Design the piece that insulates the end face of a small motor's stator pack and guides the wire as the coils are wound. The pack is 80 mm outside and 42 mm in the bore. It has twelve teeth 6 mm wide, slots with 2.4 mm mouths whose corners reach a radius of 35.2 mm, and six 3 mm holes on a 73 mm circle, each behind a tooth. Each tooth takes 140 turns of 0.45 mm wire between radii 23.6 and 33.5 mm, building up 2.4 mm at the inner end and 5.1 mm at the outer. Aramid paper liners, 0.25 mm thick, line the slots and stand 1.6 mm out of the pack at each end. At one end of the pack a flat circuit board, 76 mm across, must rest 8 mm from the steel, clear of the coils. The winding runs on 460 V, may reach 126 °C, and is later cast in epoxy. Both ends of the pack get the same piece, 40,000 a year.

It must insulate at 460 V, stay stiff near 126 °C and stand up to the pull of winding. Glass-filled, flame-retardant PBT does that, and injection moulding gives the slotted shape in one shot.

A 1.6 mm plate repeats the teeth and slots and keeps the copper off the pack's end face. The liners pass through its slots, flush with its top, and keep the copper off the steel inside them. On each tooth a post reaches 6 mm from the pack. The coil's inner end is only 4 mm high there (1.6 + 2.4), so no turn can slip into the bore.

Outside the slots runs a round wall, 1.6 mm thick at its root and 8 mm high. The coils reach 6.7 mm at that end, so the wall holds them in and carries the board 1.3 mm above them.

Three tapered pegs, 2.9 mm at the root and 2 mm long, enter every second hole and line the plate up with the teeth. The wound coils then hold it down. All of it draws from a die parted on the pack's face.

The part in build123d (millimetres):

```python
"""End insulator."""

import functools
import math
from build123d import *

STATOR_BORE = 42
SLOTS = 12
TOOTH_W, TOOTH_NECK, TOOTH_ROOT = 6, 23, 34
SLOT_MOUTH, MOUTH_R = 2.4, 22.3
PEG_CIRCLE, PEG_HOLE = 73, 3
INSULATOR_T = 1.6
INSULATOR_H = 8
INSULATOR_D = 76
DOWN = (Align.CENTER, Align.CENTER, Align.MAX)


def polar(r, angle):
    return r * math.cos(math.radians(angle)), r * math.sin(math.radians(angle))


def turned(point, angle):
    c, s = polar(1, angle)
    return (point[0] * c - point[1] * s, point[0] * s + point[1] * c, *point[2:])


def outline(points, plane=Plane.XY):
    """A sketch through corners (x, y) or (x, y, radius)."""
    clockwise = sum(p[0] * q[1] - p[1] * q[0] for p, q in zip(points, points[1:] + points[:1])) < 0
    with BuildSketch(plane) as sketch:
        Polygon(*[p[:2] for p in (points[::-1] if clockwise else points)], align=None)
        for x, y, *radius in points:
            if radius:
                fillet(sketch.vertices().sort_by_distance((x, y, 0))[0], radius[0])
    return sketch.sketch


def section(points):
    """A half section (r, z), to revolve about z."""
    return outline(points, Plane.XZ)


SLOT_PITCH = 360 / SLOTS
PEG_HOLES = [polar(PEG_CIRCLE / 2, 60 * k) for k in range(6)]


def slot_corners(mouth_from=STATOR_BORE / 2 - 1.5):
    """One slot, lying along +x, between two parallel-sided teeth."""
    neck, root = (turned((u, TOOTH_W / 2, 0.5), -SLOT_PITCH / 2) for u in (TOOTH_NECK, TOOTH_ROOT))
    half = [(mouth_from, -SLOT_MOUTH / 2)] * bool(mouth_from) + [(MOUTH_R, -SLOT_MOUTH / 2), neck, root]
    return half + [(TOOTH_ROOT / polar(1, SLOT_PITCH / 2)[0], 0)] + [(x, -y, *r) for x, y, *r in reversed(half)]


def slotted_disc(outside, bore):
    with BuildSketch() as sketch:
        Circle(outside / 2)
        Circle(bore / 2, mode=Mode.SUBTRACT)
        with PolarLocations(0, SLOTS, SLOT_PITCH / 2):
            add(outline(slot_corners()), mode=Mode.SUBTRACT)
    return sketch.sketch


@functools.cache
def make_end_insulator():
    wall = TOOTH_ROOT + 1.4
    with BuildPart() as part:
        extrude(slotted_disc(INSULATOR_D, STATOR_BORE + 0.8), amount=INSULATOR_T)
        revolve(section([(wall, INSULATOR_T), (wall + 1.6, INSULATOR_T), (wall + 1.45, INSULATOR_H), (wall + 0.15, INSULATOR_H)]), Axis.Z)
        with BuildSketch(Plane.XY.offset(INSULATOR_T)):  # a post on each tooth keeps the coil out of the bore
            with PolarLocations(TOOTH_NECK - 0.75, SLOTS):
                Rectangle(1.5, TOOTH_W - 0.2)
        extrude(amount=INSULATOR_H - INSULATOR_T - 2, taper=1)
        with Locations(*PEG_HOLES[::2]):
            Cone(PEG_HOLE / 2 - 0.2, PEG_HOLE / 2 - 0.05, 2, align=DOWN)
    return part.part


result = make_end_insulator()
```
